Each side of a delivery robot has a rocker that shares weight between a hub-motor wheel and a front caster. Positions are (outward from the robot's centre plane, ahead of the wheel axle), in mm. All parts below it meet it on one level plane.

- Axle clamp at (140, 0): four M6 screws, 22 across by 28 along; two 4 mm dowels 19 ahead and behind.
- Pivot block at (135, 65): two M6 threads 13 ahead and behind; two 4 mm dowels 9 to each side.
- Caster at (70, 167): 50 mm square plate, four M5 on a 38 mm square.
- On top at (112, 130): a 30 mm round spring seat with an 8.1 mm press pin.
- Keep clear of a 16 mm post at (100, 96) and of the tyre, from 167 outward.
- The front end dips into a floor opening 60 wide and 72 long, centred on the caster.
- Two 19 mm round rubber buffers, 8 mm below the level arm, end its swing: at (140, −42) with the front end up, at (110, 140) with it down. The arm must reach over both.
- Swing −4 to +5.6 degrees; wheel toe within 0.5 degrees.
- Loads: 130 N at the tyre, 16 N m motor torque.
- 100 left and 100 right a year.

Every interface lies on one plane, so a flat plate will do: 10 mm 5052, laser cut, with holes drilled and reamed. It has no bends or countersinks, so the left arm turned over is the right one.

A straight bar from axle to caster would run through the post. The arm therefore runs straight ahead, 40 mm wide, past axle and pivot, and only then slants in to a 56 mm toe. The toe has 2 mm to each side in the floor opening. The slant is wide enough to carry the whole spring seat.

Tyre load and motor torque together give at most 130 × 0.065 + 16 = 24.5 N m. Even at the clamp's screw holes, where 26.8 mm of width is left, that is 55 MPa.

The screws have clearance, so the dowels set the toe. Their holes are reamed 4.1 mm to slip over them: 0.1 mm over 18 and over 38 mm allows 0.47 degrees in all.

CAD program (CadQuery, mm):

```python
"""Swing arm. Turned over, it is the right arm.

x points outward from the robot's centre plane and y back from the wheel axle, so what lies ahead has a negative y; z = 0 is the middle of the plate.
"""

import cadquery as cq

CASTER_HOLES = 38
FRONT_CASTER = (70, -167)
PIVOT_Y = -65
ARM_X, ARM_W, ARM_T, ARM_TAIL, ARM_KNEE, ARM_TOE, ARM_CORNER = 140, 40, 10, 55, -100, 56, 8
CLAMP_SCREWS = (22, 28)
PIVOT_W = 30
PIVOT_SCREWS = 26
PIVOT_X = ARM_X - ARM_W / 2 + PIVOT_W / 2
SPRING_AT = (112, -130)
SEAT_PIN_D = 8
DOWEL_SLIP = 4.1  # the dowels are pressed into block and clamp, and the arm slips over them
BLOCK_DOWELS = [(-9, 0), (9, 0)]
CLAMP_DOWELS = [(0, -19), (0, 19)]
CLEAR = {2.5: 2.9, 3: 3.4, 4: 4.5, 5: 5.5, 6: 6.6}


def corners(size, at=(0, 0)):
    """The four corners of a hole pattern."""
    return [(at[0] + i * size[0] / 2, at[1] + j * size[1] / 2) for j in (-1, 1) for i in (-1, 1)]


ARM_SCREWS = [(PIVOT_X, PIVOT_Y + way * PIVOT_SCREWS / 2) for way in (-1, 1)]
CASTER_SCREWS = corners((CASTER_HOLES, CASTER_HOLES), FRONT_CASTER)
ARM_HOLES = [(corners(CLAMP_SCREWS, (ARM_X, 0)) + ARM_SCREWS, CLEAR[6]), (CASTER_SCREWS, CLEAR[5]), ([SPRING_AT], SEAT_PIN_D)]
ARM_DOWELS = [(PIVOT_X + x, PIVOT_Y + y) for x, y in BLOCK_DOWELS] + [(ARM_X + x, y) for x, y in CLAMP_DOWELS]


def arm_outline():
    """The left arm from above: straight from its tail past axle and pivot, then slanting in to a toe over the caster."""
    inner, outer = ARM_X - ARM_W / 2, ARM_X + ARM_W / 2
    (near, front), (far, _), (_, back), _ = corners((ARM_TOE, ARM_TOE), FRONT_CASTER)
    return (
        cq.Workplane("XY")
        .polyline([
            (inner, ARM_TAIL),
            (inner, ARM_KNEE),
            (inner + back - ARM_KNEE, back),
            (near, back),
            (near, front),
            (far, front),
            (far, FRONT_CASTER[1] - 5),
            (outer, ARM_KNEE),
            (outer, ARM_TAIL),
        ])
        .close()
    )


arm = arm_outline().extrude(ARM_T / 2, both=True).edges("|Z").fillet(ARM_CORNER)
for places, d in ARM_HOLES + [(ARM_DOWELS, DOWEL_SLIP)]:
    arm = arm.faces(">Z").workplane(origin=(0, 0, 0)).pushPoints(places).hole(d)

result = arm
```
